We need a cover for the battery opening in the belly of a flying car. The belly is a thin formed skin, gently curved, with its lowest line about 51.5 mm above the floor. Measured from the car's middle, x to the tail, the opening is 158 x 60 mm with 8 mm corners, centred at x = 19.

Four steel M2.5 pan heads, 5 mm across, sit in dimples in the skin at (-70, ±24.5) and (108, ±24.5). Their faces look down at z = 60.4. The dimples are 6 mm across at z = 62.5 and widen downward at 25° a side.

The cover comes off by hand, without tools, at every change of battery. The battery has its own strap, so the cover holds only itself, in flight and over bumps. Propellers sweep the space beyond y = ±49. Nothing may hang below 40 mm. Yearly need: 300.

The steel screw heads are already there, so four 6 x 3 mm magnets can hold the cover with no latch. The hatch is vacuum formed from polycarbonate sheet, like a skin laid over the belly with a 0.4 mm gap, and is at least 0.5 mm thick.

At 200 x 70 mm it laps the opening by 21 mm at each end and 5 mm at each side. The long laps are there to reach the screws. At each screw a boss rises to z = 57.4, where a 3 mm magnet glued on top just meets the head at 60.4. The bosses nest in the belly's dimples, so they also locate the hatch and stop it sliding.

A hollow of 14 mm radius at the rear edge takes a fingertip. It is the lowest point, at 50 mm. With a half width of 35 mm, the hatch ends 14 mm short of the propellers' sweep.

CAD program (FreeCAD, mm):

```python
"""Battery hatch. Magnets hold it on four of the belly's screws. It comes off by hand, outside the propellers' discs"""

import FreeCAD as App
import Part
from FreeCAD import Vector
from math import cos, hypot, radians, sin, sqrt, tan

WHEELBASE = 310
DECK_Z, DECK_T = 84, 6
KEEL_Z = DECK_Z - DECK_T
RAIL_Y = 24.5
HATCH_SCREW_X = (-70, 108)
HATCH_POST_L = 15
HATCH_SEAT_Z = KEEL_Z - HATCH_POST_L
SEAM_Z = 81
SHELL_WALL = 0.5
SKIRT, SHELL_DRAFT = 3, 9
PLAN = [(-235, -233.5, 6), (-232.5, -230, 12), (-227, -224, 20), (-218, -215, 28), (-208, -204, 37),
        (-199, -197.5, 50), (-191, -191.5, 68), (-184, -185.5, 87), (-177, -179.5, 105), (-171, -174.5, 121), (-165, -169, 133),
        (-160, -157, 137), (-155, -145, 133), (-151, -140.5, 121), (-147, -139.5, 104), (-142, -138, 87), (-135, -133, 73),
        (-123, -121, 65), (-104, -103, 65), (-75, -75, 69), (-38, -38, 71.5), (0, 0, 72), (38, 38, 71), (75, 75, 68),
        (103, 102, 65), (122, 120, 65), (135, 132, 73), (142, 138, 87), (147, 139.5, 104), (151, 140.5, 121), (155, 145, 133),
        (160, 157, 137), (165, 169, 133), (171, 174.5, 121), (177, 180, 105), (184, 186, 87), (191, 192, 68), (198, 198, 52),
        (206, 206, 40), (215, 214, 30), (222, 221, 21), (227, 225.5, 12), (229.5, 228.3, 6)]
BELLY = [(-236, 68, 70, 15), (-210, 63, 70, 15), (-180, 59, 74, 14), (-150, 57, 80, 13), (-110, 54.5, 105, 21), (-60, 52, 125, 30),
         (0, 51.5, 130, 33), (55, 52, 118, 31), (115, 54.5, 80, 19), (160, 51, 60, 13), (190, 57, 60, 14), (230, 71, 60, 15)]
ARM_BOTTOM = [(0, 64, 64), (60, 63, 63), (90, 62.5, 63.5), (119, 62.5, 64), (140, 63, 64.5)]
RIB_POINTS = 20
DIMPLE_DRAFT = 25
HATCH = (19, 200, 70, 9)
HATCH_GAP, HATCH_BOSS_R, HATCH_GRIP = 0.4, 4.4, (121, 64, 14)  # the grip: x, z and radius of a hollow for a fingertip
MAGNET, PAN_HEADS = (6, 3), {2: (4, 1.6), 2.5: (5, 2.1), 3: (5.6, 2.4)}
MAGNET_Z = HATCH_SEAT_Z - SHELL_WALL - PAN_HEADS[2.5][1] - MAGNET[1]


def polar(r, angle, start=(0, 0)):
    return (start[0] + r * cos(radians(angle)), start[1] + r * sin(radians(angle)))


HATCH_POSTS = [(x, s * RAIL_Y) for x in HATCH_SCREW_X for s in (-1, 1)]


def eased(rows, x):
    """The row at x, on smooth curves through the given rows."""
    x = min(max(x, rows[0][0]), rows[-1][0])
    k = min(sum(r[0] <= x for r in rows), len(rows) - 1)
    before, a, b, after = rows[max(k - 2, 0)], rows[k - 1], rows[k], rows[min(k + 1, len(rows) - 1)]
    step = b[0] - a[0]
    t = (x - a[0]) / step
    return [(1 + 2 * t) * (1 - t) ** 2 * a[i] + t * t * (3 - 2 * t) * b[i]
            + step * t * (1 - t) * ((1 - t) * (b[i] - before[i]) / (b[0] - before[0]) - t * (after[i] - a[i]) / (after[0] - a[0]))
            for i in range(1, len(a))]


def plan_line(between):
    """The plan with that many steps from each row to the next."""
    rows = [(k, *row) for k, row in enumerate(PLAN)]
    return [eased(rows, k / between) for k in range((len(PLAN) - 1) * between + 1)]


FEET = [(PLAN[0][0], 0), *[(fx, fy) for _, fx, fy in plan_line(6)], (PLAN[-1][0], 0)]


def from_edge(x, y):
    """How far a place lies inside the plan's outline."""
    gaps = []
    for (ax, ay), (bx, by) in zip(FEET, FEET[1:]):
        t = min(max(((x - ax) * (bx - ax) + (y - ay) * (by - ay)) / ((bx - ax) ** 2 + (by - ay) ** 2), 0), 1)
        gaps.append(hypot(x - ax - t * (bx - ax), y - ay - t * (by - ay)))
    return min(gaps)


def ribs():
    """Points on the outer face of the lower shell, rib by rib."""
    spring, lean, grid = SEAM_Z + SKIRT, radians(SHELL_DRAFT), []
    for crown_x, foot_x, foot_y in plan_line(2):
        half, end = [], foot_y < PLAN[0][2] + 0.1
        sweep = radians(80)
        for k in range(RIB_POINTS + 1):
            out = sin(sweep * k / RIB_POINTS) / sin(sweep)
            x, y = crown_x + (foot_x - crown_x) * out ** 2, foot_y * out
            crown, hump, edge = eased(BELLY, x)
            front, rear = eased(ARM_BOTTOM, y)
            arm = front + (rear - front) * (0.5 + x / WHEELBASE)
            z = arm + (crown - arm) * (1 - min(y / hump, 1) ** 2) ** 2
            left = 1 if end or k == RIB_POINTS else 1 - min(from_edge(x, y) / edge, 1)
            rounding = (sqrt(1 - (left * cos(lean)) ** 2) - sin(lean)) / (1 - sin(lean))
            half.append(Vector(x, y, spring + (z - spring) * rounding))
        grid.append([Vector(p.x, -p.y, p.z) for p in half[:0:-1]] + half)
    return grid


def hull(grid, wall):
    """Underside of body and four arms as one loft, filled upwards; with a wall, the room inside."""
    curves = []
    for i, rib in enumerate(grid):
        points = []
        for k, p in enumerate(rib):
            along = grid[min(i + 1, len(grid) - 1)][k] - grid[max(i - 1, 0)][k]
            across = rib[min(k + 1, len(rib) - 1)] - rib[max(k - 1, 0)]
            if i in (0, len(grid) - 1):
                along = Vector(0, 0, 1 if i else -1)
            elif k in (0, len(rib) - 1):
                across = Vector(0, 0, 1 if k else -1)
            normal = across.cross(along)
            normal.normalize()
            points.append(p - normal * wall)
        curve = Part.BSplineCurve()
        curve.interpolate(Points=points, Parameters=[float(k) for k in range(len(points))])
        curves.append(Part.Wire([curve.toShape()]))
    underside = Part.makeLoft(curves, False, False, False, 8).Faces[0]
    return underside.extrude(Vector(0, 0, 100))


def dimples(places, floor, wall, radius):
    """Cones that sink the shell down to its screws."""

    def ring(at, rise):
        r = radius + wall * tan(radians(45 - DIMPLE_DRAFT / 2)) + rise * tan(radians(DIMPLE_DRAFT))
        z = floor - (SHELL_WALL - wall + rise)
        curve = Part.BSplineCurve()
        curve.interpolate(Points=[Vector(*polar(r, a, at), z) for a in range(10, 370, 30)], PeriodicFlag=True)
        return Part.Wire([curve.toShape()])

    return [Part.makeLoft([ring(at, 0), ring(at, 20)], True) for at in places]


def hatch_form(grid, wall):
    """Just outside the belly, with four bosses that nest in the belly's dimples, and a grip at the rear edge."""
    body, (x, z, r) = hull(grid, wall - SHELL_WALL - HATCH_GAP), HATCH_GRIP
    form = body.fuse(Part.makeSphere(r - wall, Vector(x, 0, z)))
    for dimple in dimples(HATCH_POSTS, MAGNET_Z, wall, HATCH_BOSS_R):
        form = form.cut(dimple)
    return form


def belly_panel(x, length, width, corner):
    panel = Part.makeBox(length, width, HATCH_SEAT_Z, Vector(x - length / 2, -width / 2, 0))
    return panel.makeFillet(corner, [e for e in panel.Edges if e.BoundBox.ZLength > 1])


grid = ribs()
outer, inner, panel = hatch_form(grid, 0), hatch_form(grid, SHELL_WALL), belly_panel(*HATCH)
hatch = outer.common(panel).cut(inner)

result = hatch.removeSplitter()
Part.show(result)
```
